This is the bottom member of a side truss in a storage tower's base. Beside it runs a guide rail for a loaded carriage, which must stay straight to a few tenths of a millimetre.

Take the front end and the underside as datum. The chord is welded between two upright plates, 160 wide and 1,505 apart. The underside lies 1,120 above the floor. A 20 mm shelf is welded under its inner 58 mm, from 75 to 1,295. The shelf carries the rail, 180 inboard of the chord's middle. The rail's bed passes 2 mm from the chord's inner side.

Two diagonals of 100 mm tube stand on top, centred at 540 and 895, each with a foot 133 long. They are cut to suit your height.

The carriage brings 17 kN, anywhere along the rail. The rack stands on the truss: when full, it pulls the chord with about 210 kN and bows it down by 0.2 mm between the plates. We build 80 chords a year, for a dry, dusty hall.

The load hangs 180 to one side, so the chord is twisted as well as bent: 17 kN x 0.18 m = 3.1 kN m. That calls for a closed section. I take a box tube of 160 x 200 x 8 in S235, sawn to 1,505, welded in and painted.

The 160 matches the end plates, so the tube's sides lie flush with their edges and leave no ledge for a fillet. Grind a 6 mm bevel on the ends of both sides and groove weld them there; with fillets above and below, the welds run round the full section. Grind the inner side's welds flush, or they foul the rail's bed. The twist gives only 3.06e6 / (2 x 152 x 192 x 8) = 6.6 MPa.

For bending I ignore the diagonals. With the load at mid-span, 17,000 x 1,505 / 4 gives 21 MPa and a sag of 0.19 mm. The rack's pull adds 210,000 / 5,340 = 39 MPa and its bow 8 x 210,000 x 100 x 0.2 / 1,505² = 15 MPa, which makes 75 against a yield of 235.

The rail sinks further than the chord's middle. The twist turns the chord by 3.06e6 x 1,505 / (4 x 81,000 x 39.6e6) = 0.00036 rad, which is 0.06 mm at 180. With the rack's bow of 0.2, the chord lets the rail down by 0.45 mm: still a few tenths, but with little to spare. Stiffness for the rail sets the 200 height; strength would need far less.

The tube has no holes. The shelf and the diagonals are welded to its flat faces.

CAD program (CadQuery, mm):

```python
"""Lower chord."""

import cadquery as cq

JOINTS = (695, 2240)
JOINT_FLANGE = 20

w, h, wall = 160, 200, 8
length = JOINTS[1] - JOINTS[0] - 2 * JOINT_FLANGE

bore = (
    cq.Workplane("XY")
    .box(w - 2 * wall, length, h - 2 * wall)
    .edges("|Y")
    .fillet(wall)
)

result = (
    cq.Workplane("XY")
    .box(w, length, h)
    .edges("|Y")
    .fillet(2 * wall)
    .cut(bore)
)
```
